- Stops a cabinet door at 110° so that it cannot swing on into the neighbouring cabinet.
- Places are from the hinge axis, seen from above with the door shut: first toward the lock side, then into the cabinet.
- On the door: a shoulder screw at 70 and 24.5. Its shoulder is 8 across and 6 long.
- On the frame: a fixed upright pin at 137 and 32.5, 8 across in bare steel and 11 long. It is painted with the frame. The stay is dropped over it at assembly.
- The shut door is stopped by its gasket, never by this part.
- A hand's 30 N at the door's edge, 762 from the hinge, acts on the stay with a 58 lever: 0.4 kN.
- Damp rooms, up to 40 °C.
- Two doors a cabinet make 1,200 a year.

Between screw and pin the distance is 67.5 mm with the door shut and 174.35 mm at 110°. A flat link with a hole at one end and a slot along the rest follows that change, and the slot's end is the stop.

The slot's far end is placed so that the 8 mm pin touches it at exactly 174.35. The near end needs care: in the first 6° of opening the distance shrinks to 66.6 before it grows. The slot lets the pin come as near as 63.4, so the stay never holds the door off its gasket.

I cut it by laser from 5 mm S235, which leaves 1 mm of play under the screw's head. The link is 22 wide; beside the slot 2 x 6.9 x 5 = 69 mm² remain, and 394 N makes 6 MPa.

Hole and slot are 8.2 wide. Zinc plating protects the steel and is thin enough to keep that 0.2 mm of play at the screw. At the frame's pin, paint of 60 to 80 µm a side would take 0.12 to 0.16 of it, and the slot might bind. So the pin must be capped while the frame is painted, and then greased against rust.

The part in CadQuery (millimetres):

```python
"""Door stay, lying flat: the hole for the door's screw is on the origin, and the slot runs along +X.

PIVOT (the hinge axis), STAY_LUG (the screw) and STAY_BOSS (the frame's pin) are places in the cabinet,
seen from above: to the right of the middle of the frame's front, then into the cabinet.
"""

import math
import cadquery as cq


def polar(radius, angle):
    return cq.Vector(radius * math.cos(math.radians(angle)), radius * math.sin(math.radians(angle)))


def bearing(way):
    return math.degrees(math.atan2(way.y, way.x))


PLATE = 5
DOOR_SWING = 110
PIVOT = cq.Vector(377, -12.5)
STAY_LUG = cq.Vector(307, 12)
STAY_BOSS = cq.Vector(240, 20)
STAY_SHUT = (STAY_BOSS - STAY_LUG).Length
LUG_ARM = STAY_LUG - PIVOT
STAY_OPEN = (PIVOT + polar(LUG_ARM.Length, bearing(LUG_ARM) + DOOR_SWING) - STAY_BOSS).Length
LINK_HOLE = 8.2


def arm(sketch, start, end, d):
    """Two circles and their tangents: a lever, a link or a slot."""
    return sketch.moveTo((start + end) / 2, 0).slot2D(end - start + d, d)


t = PLATE

sketch = arm(cq.Workplane("XY"), 0, STAY_OPEN, 22)
sketch = sketch.moveTo(0, 0).circle(LINK_HOLE / 2)
sketch = arm(sketch, STAY_SHUT - 4, STAY_OPEN - 0.1, LINK_HOLE)

result = sketch.extrude(t)
```
